The connector panel on a welding robot's base comes off for service and must keep out dust and hose water (IP65) when it is back on.

- The panel closes a window of 364 × 224 mm with 10 mm corners. All positions count from the window's centre.
- The panel seats metal to metal on a milled pad round the window. The pad leans back 22° from upright, so the panel's inner face looks slightly down.
- A groove in the panel faces the pad. It starts 2 mm outside the window's edge, ends 14 mm outside it, and is 3.5 mm deep.
- Ten M6 screws hold the panel, at (±69, ±135), (±207, ±135) and (±207, 0). Their tapped holes go right through the wall into the base, and the screws are set with thread locker.
- Design the seal that lies in this groove. It must close with hand-tightened screws and survive repeated opening.
- 200 a year.

The panel seats on metal, so the groove alone sets how far the seal is squeezed. I choose soft closed-cell foam: it closes under little force, and hand-tightened M6 screws up to 138 mm apart can't press a hard rubber evenly.

The sheet is 5 mm thick in a groove of 3.5 mm, which squeezes it by 30%. The frame is 10 mm wide in a groove of 12 mm. That leaves 1 mm on each side, so it drops in without stretching and has room to spread. But the groove faces 22° downward, and a loose frame could drop out and be pinched as the panel goes back on. So I choose a sheet with an adhesive back, which sticks the frame to the groove's floor once that is wiped free of grease. The face toward the pad stays plain, so the frame comes away with the panel each time it is opened. Its outside is 390 × 250 mm and its inside 370 × 230 mm, with corners of 23 and 13 mm that run parallel to the groove.

All screws stand outside the groove, so the frame needs no holes. But their threads lead past it into the base, so thread locker must seal them, and is put on afresh each time the panel is closed. The frame is cut by laser in one piece. That leaves no joint to open at a corner, and needs no tool.

The part in CadQuery (millimetres):

```python
"""Panel gasket. The panel seats on the milled pad, and squeezes this frame by 30 % into its groove.
The window's centre lies at x = 0, y = 215, and the pad at z = 0.
The face at z = 5 is self-adhesive, and sticks to the groove's floor."""

import cadquery as cq

PANEL_MID = 215
PANEL_WINDOW = (364, 224)
PANEL_GROOVE = (2, 14)
THICK_FOAM = 5


def panel_window(grown=0):
    """A rounded plate about the middle of the connector panel."""
    w, h = (side + 2 * grown for side in PANEL_WINDOW)
    return (
        cq.Workplane("XY", origin=(0, PANEL_MID, 0))
        .rect(w, h)
        .extrude(THICK_FOAM)
        .edges("|Z")
        .fillet(10 + grown)
    )


result = panel_window(PANEL_GROOVE[1] - 1).cut(panel_window(PANEL_GROOVE[0] + 1))
```
